Design the retainer that keeps a fan wheel on its motor shaft. The wheel's steel hub is 48 mm across with a 24 mm bore and a 1 mm chamfer at the outer edge of its nose, which stands 3 mm beyond the shaft's end. The shaft has an M8 thread in its end, 32 mm deep, for a screw 30 mm long with a 13 mm head. A key takes the torque and a shoulder stops the hub behind, so only the air's thrust, under 50 N, pulls on the retainer. It turns at 2850 rpm in clean air; 120 are needed a year.

A standard M8 washer would drop into the 24 mm bore, so the retainer has to span it. A flat disc of 40 mm bears on the hub's nose from the edge of the bore outward and stays inside the outer chamfer.

It is cut by laser from 3 mm zinc-coated steel sheet with a 9 mm hole. Being round and concentric, it adds no imbalance worth correcting. The screw passes 3 mm of washer and 3 mm of gap, which leaves 24 mm in the thread.

The 50 N thrust is small for 3 mm steel. A full M8 preload would dish the disc, since it is unsupported between head and bore, so the screw is tightened lightly and held by thread locker.

The part in FreeCAD (millimetres):

```python
"""Hub washer."""

import FreeCAD as App
import Part
from FreeCAD import Vector

DECK = 3
CLEAR = {4: 4.5, 6: 6.6, 8: 9, 12: 13.5}

outside = 40
inside = CLEAR[8]
thick = DECK

piece = Part.makeCylinder(outside / 2, thick)
piece = piece.cut(Part.makeCylinder(inside / 2, thick + 2, Vector(0, 0, -1)))

result = piece
Part.show(result)
```
